The upper plate of a gripper body joins to an upright back plate 340 mm wide and, with a matching lower plate, holds the two 40 mm pins on which the jaws turn; 25 are needed a year, for use in radiant heat and sparks. From the back plate's front face the pins stand 127 mm forward and 140 mm each side of the centreline, and the gripped nozzle leaves room for 250 mm. Closing the jaws pushes each pin outward with 13 kN at this plate, and a steering handle joins the left edge 122 mm forward, fits a plate 15 mm thick and brings up to 120 N m.

The jaws try to push the pins apart, so the plate works as a tie between them. The handle asks for 15 mm, and that is plenty: each pin presses its hole with 13,000 / (40 × 15) = 22 MPa, and the tie itself sees about 12 MPa, bending included. The handle works the plate harder: if only the 40 mm width of its socket took the 120 N m, pushed square to the plate, that would bend it with 120,000 / (40 × 15² / 6) = 80 MPa, still under a quarter of the 355 MPa at which the steel yields.

The front edge is 177 mm from the back plate. That leaves 30 mm of steel ahead of each hole and stays well short of the nozzle. At the sides the plate reaches 215 mm, which leaves 55 mm outside the holes, where the pins push. The rear narrows to 320 mm, so there is 10 mm at each end of the back plate for the weld to run round.

It is laser-cut from S355 and welded. The pin holes are reamed afterwards in line with those of the lower plate, because the jaws bind if the pins lean. The outline is broken by 0.4 mm on both faces for the operator's hands.

CAD program (build123d, mm):

```python
"""Gripper top. X runs forward and is 158 at the back plate's front face; Y = 0 is the centreline, Z = 0 the underside."""

from build123d import *

EDGE_BREAK, WINDOW_RIM = 0.4, 150  # chamfer on the outlines of plates that a hand meets, and on openings with a rim longer than this
Z = Vector(0, 0, 1)
PLATE = 20
PIN_D = 40
BODY_X = 138
BODY_FRONT = 335
BODY_Y = 215
BODY_T = 15
JAW_PIVOT = (285, 140)


def outline(points, plane=Plane.XY):
    """A closed outline; a third number rounds that corner."""
    with BuildSketch(plane) as sketch:
        with BuildLine():
            Polyline([p[:2] for p in points], close=True)
        make_face()
        for x, y, radius in (p for p in points if len(p) == 3):
            fillet(sketch.vertices().sort_by_distance((x, y, 0))[0], radius)
    return sketch.sketch


def both_sides(half):
    """An outline that is symmetric about X, from its half."""
    return half + [(x, -y, *radius) for x, y, *radius in reversed(half)]


def slab(points, thickness, z=0, mode=Mode.ADD):
    extrude(outline(points, Plane.XY.offset(z)), thickness, dir=Z, mode=mode)


def drill(places, along, d, depth, blind=False):
    """Holes from these places; a blind one ends in the drill's point."""
    tools = [Solid.make_cylinder(d / 2, depth, Plane(p, z_dir=along)) for p in places]
    if blind:
        tools += [Solid.make_cone(d / 2, 0, 0.3 * d, Plane(Vector(p) + along * depth, z_dir=along)) for p in places]
    add(tools, mode=Mode.SUBTRACT)


def break_edges(*sides, size=EDGE_BREAK):
    """Chamfers the outline and the large windows of a plate's faces on these sides."""
    flats = [faces().sort_by(Axis((0, 0, 0), side))[-1] for side in sides]
    chamfer([edge for face in flats for wire in face.wires() if wire.length > WINDOW_RIM for edge in wire.edges()], size)


def gripper_plate():
    slab(both_sides([(BODY_X + PLATE, 160), (215, BODY_Y, 30), (BODY_FRONT, BODY_Y, 30)]), BODY_T)
    drill([(JAW_PIVOT[0], side * JAW_PIVOT[1], 0) for side in (-1, 1)], Z, PIN_D, BODY_T)


with BuildPart() as piece:
    gripper_plate()
    break_edges(Z, -Z)

result = piece.part
```
